- Encloses the solder joints inside a cable plug, before an outer cover is moulded over it.
- Datum: centre of the connector flange's front face; x across, y toward the cable, z up, mm.
- Connector: rear face at y 4.8. Its 26 solder cups, 1.2 across, end at y 7.8 and lie within x ±10.4, z ±2.6.
- Two 1.0 cores run from the cups at x 4.0 and 6.3, z 0, to a 4.6 cable jacket that ends at y 13.
- A hexagonal ring, 5.8 across flats, is crimped on the jacket from y 14.5 to 17.5.
- Tugs on the cable must end at the ring and go on into the cover, not to the joints.
- Room inside the cover: 28 wide, 10.5 thick, back to y 21.
- The cover arrives as hot melt under pressure and may not bond. 20,000 a year.

Bare cores and joints would be swept aside by the cover's melt, so they are first fixed in a small block of LDPE, insert moulded straight onto the connector's rear face.

The block is 23 mm wide and 8.6 mm thick. That leaves about 1.1 mm of plastic beside the outermost cups and 1.7 mm above and below them, thin enough to cool quickly. It runs from y 4.8 to 19.5, which puts 2 mm of plastic behind the crimped ring. A pull on the cable meets that wall before it reaches the cores.

LDPE may not bond to the cover, so four holes, 2.6 mm across at their narrowest, go right through it beside the jacket. The second shot fills them and locks the two mouldings together. The rear corners are rounded, the back narrows slightly, and the sides have 3° of draft from the middle plane, where the mould parts.

The part in CadQuery (millimetres):

```python
"""Inner mould."""

import math
import cadquery as cq

CABLE_D = 4.6
CORE_D = 1
CUP_Y = 4.8
CUP_L = 3
CUP_D = 1.2
CONTACT_PITCH, ROW_PITCH = 2.29, 1.98
ROWS = ((1, 0.25, 9), (0, -0.25, 9), (-1, 0.25, 8))  # the male face, pins 1 to 26: row, stagger in pitches, count
CONTACTS = [((k - 4 + shift) * CONTACT_PITCH, row * ROW_PITCH) for row, shift, count in ROWS for k in range(count)]
TALK_PIN, GROUND_PIN = 16, 17  # on the radio's accessory port
TAIL_END = 46.5
INNER_W, INNER_T, INNER_END, KEY_D, KEY_Y, KEY_PITCH = (23, 21), 8.6, 19.5, 2.6, 14.3, (13.6, 4.4)
PLUG_JACKET_Y, RING_Y, RING_L, RING_AF = 13, 14.5, 3, 5.8


def across(y):
    """A workplane across the cable at y, which faces the front."""
    return cq.Workplane("XZ", origin=(0, y, 0))


def make_core(pin):
    """A core, from the jacket's end to the solder cup of that pin."""
    x, z = CONTACTS[pin - 1]
    off = CORE_D if pin == GROUND_PIN else -CORE_D
    path = cq.Workplane().spline(
        [(off, PLUG_JACKET_Y, off), (x, CUP_Y + CUP_L, z)], tangents=[(0, -1, 0), (0, -1, 0)]
    )
    return across(PLUG_JACKET_Y).center(off, off).circle(CORE_D / 2).sweep(path)


def cable_end(length=TAIL_END):
    # The jacket within the plug and the two cores that run on to their solder cups
    jacket = across(PLUG_JACKET_Y).circle(CABLE_D / 2).extrude(-length)
    return jacket.union(make_core(TALK_PIN)).union(make_core(GROUND_PIN))


def inner_form():
    # The outside of the inner mould, with four holes that key the plug body
    front, rear = (w / 2 for w in INNER_W)
    outline = (
        cq.Sketch()
        .polygon([
            (-front, 0), (front, 0), (front, KEY_Y), (rear, INNER_END),
            (-rear, INNER_END), (-front, KEY_Y), (-front, 0),
        ])
        .vertices("not <Y")
        .fillet(2)
    )
    keys = (
        cq.Workplane(origin=(0, KEY_Y, 0))
        .rarray(*KEY_PITCH, 2, 2)
        .eachpoint(cq.Solid.makeCone(KEY_D / 2, KEY_D / 2 + 0.2, INNER_T / 2), useLocalCoordinates=True)
    )
    return (
        cq.Workplane()
        .placeSketch(outline)
        .extrude(INNER_T / 2, taper=3)
        .cut(cq.Workplane().box(2 * INNER_W[0], 2 * CUP_Y, 2 * INNER_T))
        .cut(keys)
        .mirror("XY", union=True)
    )


cups = across(CUP_Y).pushPoints(CONTACTS).circle(CUP_D / 2).extrude(-CUP_L)
grip_ring = across(RING_Y).polygon(6, RING_AF / math.cos(math.pi / 6)).extrude(-RING_L)

result = inner_form().cut(cable_end()).cut(grip_ring).cut(cups)
```
